At the rear of a servo motor, a round sensor board has to stand at a fixed height over a magnet on the shaft's end. This part holds it there.

The datum is the seat on the motor's rear shield, on the shaft's axis. The seat lies in a recess 29 mm across and 2.7 mm deep. The board is 28.4 mm across, and its underside must be 8.4 mm above the seat. Two M2 screws, 11.2 mm to either side of the axis, pass through the board and into the shield. The turning hub is 8 mm across, and its magnet ends 5.5 mm up. Chips hang under the board, so leave the middle open. A steel cup, 31.6 mm inside, surrounds it all. The shield gets to about 95 C. Yearly quantity: 20,000.

The board's height sets the sensor's gap, so the carrier must keep its size at 95 C and must not conduct. Moulded PBT-GF30 does both.

It's a ring with a 1.5 mm wall, 8.4 mm high. Its outside is 28.85 mm, which leaves 0.15 mm of play in the recess and centres the carrier without pressing. Above the recess the outside leans in slightly for the mould. The ring is open inside to about 26 mm, for the hub and the chips.

Two posts of 4.6 mm merge with the ring at the screws and reach the same height, so the screws clamp the board straight down through plastic to the shield and don't bend it. Their holes are 2.3 to 2.5 mm, clear of the M2 thread. The posts' inner edges stay 8.9 mm from the axis, well away from the 4 mm radius of the hub.

CAD program (build123d, mm):

```python
"""Encoder carrier."""

from build123d import *

SPIGOT_L = 2.7
MOULDED_PLAY = 0.15
CARRIER_SEAT_D = 29
CARRIER_H, CARRIER_WALL, CARRIER_POST_D = 8.4, 1.5, 4.6
ENCODER_SCREWS = [(11.2, 0), (-11.2, 0)]
ON_BASE = (Align.CENTER, Align.CENTER, Align.MIN)
CUT = Mode.SUBTRACT


def outline(points, plane=Plane.XY):
    """A closed sketch through corners (x, y) or (x, y, radius)."""
    corners = [Vector(p[:2]) for p in points]
    if sum(a.cross(b).Z for a, b in zip(corners, corners[1:] + corners[:1])) < 0:
        corners.reverse()
    with BuildSketch(plane) as sketch:
        Polygon(*corners, align=None)
        for x, y, radius in (p for p in points if len(p) == 3):
            fillet(sketch.vertices().sort_by_distance((x, y, 0))[0], radius)
    return sketch.sketch


def turned(points, mode=Mode.ADD):
    """A profile of (radius, z) corners, revolved about z."""
    revolve(outline(points, Plane.XZ), Axis.Z, mode=mode)


r = (CARRIER_SEAT_D - MOULDED_PLAY) / 2
with BuildPart() as carrier:
    turned([(r - CARRIER_WALL, 0), (r, 0), (r, SPIGOT_L), (r - 0.1, CARRIER_H), (r - CARRIER_WALL + 0.15, CARRIER_H)])
    with Locations(*ENCODER_SCREWS):
        Cone(CARRIER_POST_D / 2, CARRIER_POST_D / 2 - 0.15, CARRIER_H, align=ON_BASE)
        Cone(1.15, 1.25, CARRIER_H, align=ON_BASE, mode=CUT)

result = carrier.part
```
